Near each end of a drone's tailplane a rib has to join the two skins, hold the end of the spar and carry the elevator's outer hinge pin. Measured forward from the trailing edge, the section there is 120 mm long and 13 mm thick at its thickest, 83 mm forward. The skins are 1 mm thick. The spar is a 6 mm tube at 76 mm, and the hinge pin, 3 mm in diameter and 16 mm long, is fixed at 42 mm. Both lie on the section's middle plane. The pin has to stand out at least 12 mm inboard of the rib, where the elevator turns on it. At full deflection the elevator loads it with about 4 N. 400 ribs are needed a year.

With only 4 N on the pin, the rib's job is mostly to hold shape and position. It is laser-cut from 3 mm birch plywood, which locates both holes in one cut. At 3 mm thick it also leaves 13 mm of the pin standing out for the elevator.

The outline lies 1.12 mm inside the outer surface: the skin plus a 0.12 mm glue line. The spar's hole is 6.1 mm and the pin's 3.1 mm, enough play for adhesive. At the pin the rib is 7.7 mm high, so about 2.3 mm of wood is left above and below.

The rib stops 14 mm short of the trailing edge. It is already down to 3.3 mm in height there, and a longer tail would be a fragile sliver.

The part in CadQuery (millimetres):

```python
"""Tailplane tip rib."""

import math
import cadquery as cq

STAB_WALL = 1
BOND = 0.12  # glue line between a shell and what stiffens it
PLAY = 0.1  # in a glued slot or hole
PLY = 3
CREST = 0.31
EDGE = 1.5
STAB_ROOT_X = 55
STAB_TIP_X = 392
STAB_ROOT_CHORD = 172
STAB_TIP_CHORD = 120
STAB_ROOT_THICK = 19
STAB_TIP_THICK = 13
STAB_SPAR_Y = -76
STAB_SPAR_D = 6
ELEVATOR_END = 388.5
ELEVATOR_CHORD = 42
ELEVATOR_Y = -ELEVATOR_CHORD
PIVOT_D = 3


def between(a, b, t):
    return a + (b - a) * t


def rise(u, power):
    """Height of a full oval at u of its half width; power 2 is an ellipse."""
    return max(1 - abs(u) ** power, 0) ** (1 / power)


def foil_height(y, section, inset=0):
    """Height of an aerofoil above its seam: an oval nose, the fuller the more slender it is, and a run-out to a rounded edge."""
    nose, crest, tail, high, edge = section
    power = min(1.55 + 0.13 * (crest - nose) / high, 2.4)
    if y <= crest:
        parallel = min(high * rise((crest - y + inset * math.sin(t)) / (crest - nose), power) - inset * math.cos(t) for t in (math.radians(10 * k) for k in range(10)))
        return max(parallel, 0.6 * (high - inset) * rise((crest - y) / (crest - nose - inset), 2))
    tail, high, edge = tail - inset, high - inset, max(edge - inset, 0.3)
    return between(high, edge, min((y - crest) / (tail - crest), 1) ** 1.7) * rise(max(1 - (tail - y) / min(edge, 3), 0), 2)


def foil_front(section, inset, back):
    """Points (y, height) from the nose to y = back."""
    ys = [between(section[0] + inset, back, 1 - math.cos(math.pi * k / 32)) for k in range(17)]
    return [(y, foil_height(y, section, inset) * bool(k)) for k, y in enumerate(ys)]


def foil_outline(upper, lower, inset, back):
    """A whole section from its nose to y = back."""
    top, bottom = ([(y, side * h) for y, h in foil_front(section, inset, back)] for side, section in ((1, upper), (-1, lower)))
    return (
        cq.Workplane("XY")
        .spline(bottom, parameters=list(range(len(bottom))))
        .lineTo(*top[-1])
        .spline(top[-2::-1], parameters=list(range(len(top))), includeCurrent=True)
        .close()
    )


def stab_section(x):
    t = max((x - STAB_ROOT_X) / (STAB_TIP_X - STAB_ROOT_X), 0)
    chord = between(STAB_ROOT_CHORD, STAB_TIP_CHORD, t)
    return -chord, (CREST - 1) * chord, 0, between(STAB_ROOT_THICK, STAB_TIP_THICK, t) / 2, EDGE


x = ELEVATOR_END + PLY / 2
back = -14
holes = [(ELEVATOR_Y, PIVOT_D + PLAY)]

section = stab_section(x + PLY / 2)
rib = foil_outline(section, section, STAB_WALL + BOND, back).extrude(PLY)
for y, d in [(STAB_SPAR_Y, STAB_SPAR_D + PLAY), *holes]:
    rib = rib.cut(cq.Workplane("XY").moveTo(y, 0).circle(d / 2).extrude(PLY))

result = rib
```
